This section closes the gearbox of a thin wing servo and carries its output bearing and two mounting lugs. Heights are from the joint below; x is from the body's middle.
- Joint: 30 x 10 mm, corners R1.3. Two lips, 0.8 high, on 8.7 mm circles about x = ±8.9, enter the section.
- Bearing 8 x 2 at x = -8.9, from 5.6 to 7.6 high; up to 330 N sideways. A 5 mm spline passes out.
- Gear pins: 1.2 mm at x = 2.4, ending at 4.8; 1.5 mm at x = -3, ending at 7.1.
- Turning parts: 8.3 mm wheels at x = -3 up to 2.0 and x = 2.4 up to 0.05; 4.72 mm pinion at x = -3 up to 5.35, its shim to 5.55; 8.56 mm wheel at x = -8.9 up to 5.45; 3.6 mm pinion with shim at x = 2.4 up to 2.25.
- Four M1.6 screws at x = ±13.5, 3.5 off the centreline; heads 2.8 x 0.85, sunk.
- Lug screws 2.5 mm, 36 apart, 4 high, through the thickness; 44 mm room across.
- The arm turns at 8.3 high.
- Light, with colour that cannot flake; 4,000 a year.

The bearing and both pins set the gear centres, so their seats must be cut together. I mill the section from 6061-T6, with these seats in one set-up from the joint side, and anodise it.

The gear room is 8.8 mm wide, which leaves 0.6 mm side walls and 0.12 mm around the largest wheel. It is only 2.3 mm deep over the front pin, so that 2.5 mm of this pin enters its seat. Wells go deeper only around the last two gears.

The bearing's seat ends 0.4 mm under the top face. A 5.4 mm hole passes the spline and leaves a shoulder for the outer ring alone. Corner notches 1.5 mm deep sink the screw heads; their R1.65 corners leave 0.34 mm beside the bearing.

At the other end no gear needs the space, so a hollow under a 1 mm roof saves mass. The lugs are 2 mm thick with 3.1 mm holes, blended R0.5 into the body.

The part in build123d (millimetres):

```python
"""Top case."""

from build123d import *

LENGTH, THICK, HEIGHT = 30, 10, 35.1
BOTTOM_H, MIDDLE_H = 17.6, 9.5
SEAM = BOTTOM_H + MIDDLE_H
TOP_H = HEIGHT - SEAM
CORNER_R, EDGE_BREAK = 1.3, 0.2
LUG_T, LUG_R, LUG_HOLE = 2, 1, 3.1
LUG_SPAN, LUG_PITCH, LUG_BLEND = 42, 36, 0.5
LUG_PLAIN = 2  # the lugs' chamfers stop so far from the case, where the cutter has no room
SCREW_INSET, NOTCH_DEPTH, NOTCH_R = 1.5, 1.5, 1.65
SCREW_X, SCREW_Y = LENGTH / 2 - SCREW_INSET, THICK / 2 - SCREW_INSET
SCREW_CLEAR = 1.7
LEAD_IN = 0.2
COAT = 0.01  # room for the anodising in a seat, on the diameter
MOTOR_X = 7.6
OUTPUT_X = -8.9
FRONT_PIN_X, REAR_PIN_X = MOTOR_X - 5.2, OUTPUT_X + 5.9
FRONT_PIN_D, FRONT_PIN_L, REAR_PIN_D, REAR_PIN_L = 1.2, 8, 1.5, 10
PIN_SLIP = 0.015
PIN_PLAY = 0.15
SHIM_T = 0.2
END_PLAY = 0.05
WHEEL_GAP = 0.15
BRASS_WHEEL_W, SECOND_WHEEL_W, THIRD_WHEEL_W, FOURTH_WHEEL_W = 0.65, 0.5, 0.7, 1.8
FRONT_PIN_LEVEL, REAR_PIN_LEVEL, DECK, BEARING_LEVEL = 23.9, 24.2, 24.9, 32.7
STEP = DECK + BRASS_WHEEL_W + WHEEL_GAP
THIRD_LEVEL = STEP + SECOND_WHEEL_W + WHEEL_GAP
FOURTH_LEVEL = THIRD_LEVEL + THIRD_WHEEL_W + WHEEL_GAP
THIRD_PINION_L = FOURTH_LEVEL + FOURTH_WHEEL_W + WHEEL_GAP - THIRD_LEVEL
CEILING = THIRD_LEVEL + THIRD_PINION_L + SHIM_T + END_PLAY
FRONT_PIN_END, REAR_PIN_END = FRONT_PIN_LEVEL + FRONT_PIN_L, REAR_PIN_LEVEL + REAR_PIN_L
ROOM_W = 8.8
ROOM_R = 2.1
FOURTH_WELL_D = 5.1
SEAT_LEAD_IN = 0.15
HOLLOW_X, HOLLOW_L, HOLLOW_W, ROOF = 7.8, 7, 8, 1
SHAFT_HOLE = 5.4  # clears the bearing's inner ring
BEARING_D = 8
BEARING_W = 2
HEAD_LEVEL = BEARING_LEVEL + BEARING_W
BASE = (Align.CENTER, Align.CENTER, Align.MIN)


def lug(length, width, hole_at):
    """A mounting lug along x from its root, with z through its thickness."""
    with BuildPart(mode=Mode.PRIVATE) as part:
        with BuildSketch() as outline:
            with Locations((LUG_PLAIN, 0)):
                Rectangle(length - LUG_PLAIN, width, align=(Align.MIN, Align.CENTER))
            fillet(outline.vertices().group_by(Axis.X)[-1], LUG_R)
        extrude(amount=LUG_T / 2, both=True)
        chamfer([e for e in part.edges() if abs(e.center().Z) > LUG_T / 4 and e.center().X > LUG_PLAIN + 1], EDGE_BREAK)
        Box(LUG_PLAIN, width, LUG_T, align=(Align.MIN, Align.CENTER, Align.CENTER))
        with Locations((hole_at, 0)):
            Hole(LUG_HOLE / 2)
        chamfer([e for e in part.edges().filter_by(GeomType.CIRCLE) if abs(e.radius - LUG_HOLE / 2) < 0.01], SEAT_LEAD_IN)
    return part.part


def slip_seat(pin_d):
    return pin_d + PIN_SLIP + COAT


with BuildPart() as case:
    with BuildSketch() as outline:
        RectangleRounded(LENGTH, THICK, CORNER_R)
        Rectangle(LENGTH + 2 * LUG_BLEND + EDGE_BREAK, LUG_T)
        fillet([v for v in outline.vertices() if abs(v.Y) < LUG_T and abs(v.X) < LENGTH / 2 + 0.01], LUG_BLEND)
    extrude(amount=TOP_H)
    with Locations(*[Plane((way * LENGTH / 2, 0, TOP_H / 2), x_dir=(way, 0, 0), z_dir=(0, 1, 0)) for way in (1, -1)]):
        add(lug((LUG_SPAN - LENGTH) / 2, TOP_H, (LUG_PITCH - LENGTH) / 2))
    with BuildSketch(Plane.XY.offset(TOP_H)):  # corner notches for the screw heads
        with GridLocations(LENGTH + 2 * SCREW_INSET, THICK + 2 * SCREW_INSET, 2, 2):
            RectangleRounded(6 * SCREW_INSET, 6 * SCREW_INSET, NOTCH_R)
    extrude(amount=-NOTCH_DEPTH, mode=Mode.SUBTRACT)
    chamfer([e for e in case.edges().group_by(Axis.Z)[-1] if abs(e.center().Y) > THICK / 2 - 0.01], EDGE_BREAK)
    with GridLocations(2 * SCREW_X, 2 * SCREW_Y, 2, 2):
        Hole(SCREW_CLEAR / 2)
    with BuildSketch():  # gear room
        SlotCenterToCenter(-2 * OUTPUT_X, ROOM_W)
    extrude(amount=CEILING - SEAM, mode=Mode.SUBTRACT)
    with BuildSketch():  # wells of the last mesh
        with Locations((OUTPUT_X, 0)):
            Circle(ROOM_W / 2)
        with Locations((REAR_PIN_X, 0)):
            Circle(FOURTH_WELL_D / 2)
    extrude(amount=BEARING_LEVEL - SEAM, mode=Mode.SUBTRACT)
    with BuildSketch(), Locations((HOLLOW_X, 0)):
        RectangleRounded(HOLLOW_L, HOLLOW_W, ROOM_R)
    extrude(amount=TOP_H - ROOF, mode=Mode.SUBTRACT)
    with Locations((OUTPUT_X, 0)):  # seat of the MR84 bearing; its floor touches the outer ring only
        Cylinder((BEARING_D + COAT) / 2, HEAD_LEVEL - SEAM, align=BASE, mode=Mode.SUBTRACT)
        Hole(SHAFT_HOLE / 2)
    with Locations((OUTPUT_X, 0, BEARING_LEVEL - SEAM)):
        Cone(BEARING_D / 2 + LEAD_IN, BEARING_D / 2 - LEAD_IN, 2 * LEAD_IN, align=BASE, mode=Mode.SUBTRACT)
    for x, d, z, end in ((FRONT_PIN_X, FRONT_PIN_D, CEILING, FRONT_PIN_END), (REAR_PIN_X, REAR_PIN_D, BEARING_LEVEL, REAR_PIN_END)):
        with Locations(Pos(x, 0, z - SEAM) * Rot(180, 0, 0)):  # pin seats
            CounterSinkHole(slip_seat(d) / 2, d / 2 + SEAT_LEAD_IN, end + PIN_PLAY - z, 90)

result = case.part
```
